- Floor of a benchtop plasma generator's cabinet. It joins feet, hood and chassis.
- Datum: middle of its upper face, 36 mm above the bench; x right, y rear, in mm.
- Underneath: two foot rails, 280 x 59 and 14.5 high, along x at y ±150.
- On top: a welded hood, 320 x 400, corners cut 20 at 45°. Eight M4 screws enter its nuts from below at (±80,±189) and (±149,±100); the nuts vary in place.
- Six M4 posts at (±110,±164), (-62,30) and (128,48) carry the chassis 8.5 above the floor.
- Seven screws under the chassis, heads up to 7.6 across, must be reached from below: (-124,-110), (-124,-25), (-124,60), (-97,45), (-83,45), (-35.5,26), (19.5,26). Plugs may close the openings.
- Loads: 17 kg at 5 g, 834 N onto four feet; 250 N when lifted by the hood.
- Room: 360 x 520. Indoors, -10 to 50 °C. 400 a year.

The floor needs 21 holes for hood and chassis, so it is a laser-cut sheet of DC01 steel, 1.5 mm thick, to which the foot rails can be welded. It is powder coated.

All eight sides are folded down 14 mm and welded at the corners. That turns a limp plate into a stiff tray, and hides all but the last 2 mm of the rails. Over the skirts it measures 322 x 402 mm, 1 mm proud of the hood all round.

- Hood: eight holes of 5.3 mm, about 5.1 mm once powder coated. An M4 screw can then shift 0.55 mm any way in them, which takes up the scatter of nuts in a weldment. In a lift each screw carries 250 / 8 = 31 N on average.
- Chassis: six holes of 7.1 mm for pressed-in threaded standoffs, so no nut has to be held below.
- Hidden screws: seven holes of 10 mm, which pass the 7.6 mm heads and a driver. Plugs close them afterwards.

CAD program (FreeCAD, mm):

```python
"""Plinth. The origin is the middle of the floor's underside, 1.5 mm below the brief's datum."""

import math
import FreeCAD as App
import Part
from FreeCAD import Vector

SHEET = 1.5
BEND_R = 1.5
BEND_OUT = BEND_R + SHEET
SEAM_GAP = 0.3  # between flanges that are welded at a corner; the ground beads are left off
MITRE = math.tan(math.radians(22.5))  # at a corner of 45 degrees
WIDE_CLEAR = {3: 4, 4: 5.3}  # over the nuts of the welded hood
STANDOFF_D = {3: 4.2, 4: 7.1}
WIDTH = 320
DEPTH = 400
CORNER = 20
PLINTH_H, PLINTH_PROUD = 14, 1
HOOD_SCREW_IN, END_SCREW_X, SILL_SCREW_Y = 11, 80, 100
PLUG_HOLE = 10
CHASSIS_SCREWS = [(-110, -164), (110, -164), (-110, 164), (110, 164), (-62, 30), (128, 48)]
SUPPLY_AT = (-8, 26)
VALVE_AT = (-90, 45)
BRACKET_X = -135
BRACKET_Y = -25
BRACKET_SCREWS = [(BRACKET_X + 11, BRACKET_Y + y) for y in (-85, 0, 85)]
SUPPLY_SCREWS = 55
VALVE_SCREWS = 14


def corners(across, along, middle=(0, 0)):
    return [(middle[0] + i * across / 2, middle[1] + j * along / 2) for j in (-1, 1) for i in (-1, 1)]


def pair(across, middle=(0, 0)):
    return [(middle[0] + i * across / 2, middle[1]) for i in (-1, 1)]


HOOD_SCREWS = corners(2 * END_SCREW_X, DEPTH - 2 * HOOD_SCREW_IN) + corners(WIDTH - 2 * HOOD_SCREW_IN, 2 * SILL_SCREW_Y)
UNDER_SCREWS = BRACKET_SCREWS + pair(VALVE_SCREWS, VALVE_AT) + pair(SUPPLY_SCREWS, SUPPLY_AT)  # reached through plugged holes in the plinth


def octagon(inset):
    """The corners of the cabinet's plan, so far inside its walls."""
    x, y = WIDTH / 2 - inset, DEPTH / 2 - inset
    u, v = WIDTH / 2 - CORNER - inset * MITRE, DEPTH / 2 - CORNER - inset * MITRE
    return [(u, -y), (x, -v), (x, v), (u, y), (-u, y), (-x, v), (-x, -v), (-u, -y)]


def edge(x, y, z, heading):
    """A sheet's edge where a bend starts: on its underside, with x leading out of the sheet."""
    return App.Placement(Vector(x, y, z), App.Rotation(Vector(0, 0, 1), heading))


def octagon_edges(inset, z):
    plan = octagon(inset)
    return [(edge((a[0] + b[0]) / 2, (a[1] + b[1]) / 2, z, 45 * (k - 1)), math.dist(a, b)) for k, (a, b) in enumerate(zip(plan, plan[1:] + plan[:1]))]


def flange(start, width, length, leg_width):
    """A bend downward through 90 degrees, and its leg."""
    section = Part.Face(Part.makePolygon([
        Vector(0, -width / 2, 0),
        Vector(0, width / 2, 0),
        Vector(0, width / 2, SHEET),
        Vector(0, -width / 2, SHEET),
        Vector(0, -width / 2, 0),
    ]))
    bend = section.revolve(Vector(0, 0, -BEND_R), Vector(0, 1, 0), 90)
    leg = Part.makeBox(SHEET, leg_width, length, Vector(BEND_R, -leg_width / 2, -BEND_R - length))
    return [piece.transformed(start.toMatrix()) for piece in (bend, leg)]


def holes(places, diameter):
    return [Part.makeCylinder(diameter / 2, SHEET + 2, Vector(x, y, -1)) for x, y in places]


inset = BEND_OUT - PLINTH_PROUD
plan = [Vector(x, y, 0) for x, y in octagon(inset)]
plinth = Part.Face(Part.makePolygon(plan + plan[:1])).extrude(Vector(0, 0, SHEET))
plinth = plinth.cut(
    holes(HOOD_SCREWS, WIDE_CLEAR[4])
    + holes(UNDER_SCREWS, PLUG_HOLE)
    + holes(CHASSIS_SCREWS, STANDOFF_D[4])
)

flanges = []
for side, length in octagon_edges(inset, 0):
    skirt = length + 2 * BEND_R * MITRE - SEAM_GAP
    flanges += flange(side, length - SHEET, PLINTH_H - BEND_OUT, skirt)

result = plinth.multiFuse(flanges).removeSplitter()
Part.show(result)
```
